We are short of lift high up in an underwater vehicle, toward its front. Please fill the space under a cross beam with buoyancy: at least 5.5 kg net in fresh water, at a depth of 300 m.

The datum is the beam's underside, on the vehicle's centre line, at the beam's M6 slot. The slot runs across the vehicle and takes nuts anywhere. The free space reaches 105 mm aft and 140 mm ahead of the slot, 200 mm to each side, and 106 mm down, where cables pass. The beam's underside runs from 45 mm aft of the slot to 15 mm ahead of it.

In water the piece pushes up against the beam; in air it hangs from its fixings. The vehicle also works standing on its tail. Five a year.

Rigid closed-cell foam of 250 kg/m³ stands 300 m and gives 0.75 kg of lift a litre. A block of 230 × 390 × 100 mm fills the space with at least 5 mm to spare at the sides and 6 mm over the cables. Less its holes and rounded edges it holds 8.8 l, so it lifts 8.8 × 0.75 = 6.6 kg.

In water it presses itself on the beam. The two screws hold only its own 2.2 kg in air and keep it in place when the vehicle stands on its tail. They sit 120 mm either side of the centre, in the slot.

Foam would creep under a screw head. Each hole is therefore 16.5 mm wide for a metal sleeve, at the bottom of a 32 mm well that leaves 20 mm of foam.

It is routed from a slab. The upright edges and the lower face's rim are rounded by 10 to 12 mm, so that paint covers them. The wells' mouths and the top face's rim are drawn sharp: sand them to a radius of 1 to 2 mm before painting.

CAD program (FreeCAD, mm):

```python
"""Roof float, drawn upside down: z = 0 is the face on the beam, z points down, x ahead and y to starboard. The origin lies 15 mm ahead of the slot."""

import FreeCAD as App
import Part
from FreeCAD import Vector

UP = Vector(0, 0, 1)
BOTH = (-1, 1)  # port and starboard
SLOT_OFF = 15
CROSS_X = 205
SLEEVE_SHORT = 20
SLEEVE_HOLE = 16.5
SLEEVE_WELL = 32
ROOF_FLOAT = (230, 390, 100)
ROOF_FLOAT_X = 235
ROOF_FLOAT_BOLT = 120
BLOCK_R = 10


def block(size, centre, radius):
    """A block that stands on centre, with upright corners of that radius."""
    corner = centre - Vector(size[0] / 2, size[1] / 2, 0)
    box = Part.makeBox(*size, corner)
    return box.makeFillet(radius, [e for e in box.Edges if e.BoundBox.ZLength > size[2] / 2])


def holes(spots, d, depth, way=UP):
    """Holes that open toward way."""
    return [Part.makeCylinder(d / 2, depth, Vector(*p), -way) for p in spots]


ROOF_FLOAT_SCREWS = [(CROSS_X + SLOT_OFF - ROOF_FLOAT_X, i * ROOF_FLOAT_BOLT) for i in BOTH]
size = ROOF_FLOAT
bolts = ROOF_FLOAT_SCREWS

part = block(size, Vector(0, 0, 0), BLOCK_R + 2)
part = part.makeFillet(BLOCK_R, [e for e in part.Edges if e.CenterOfMass.z > size[2] - 0.01])
part = part.cut(holes([(*p, size[2]) for p in bolts], SLEEVE_WELL, size[2] - SLEEVE_SHORT))
part = part.cut(holes([(*p, SLEEVE_SHORT) for p in bolts], SLEEVE_HOLE, SLEEVE_SHORT))

result = part
Part.show(result)
```
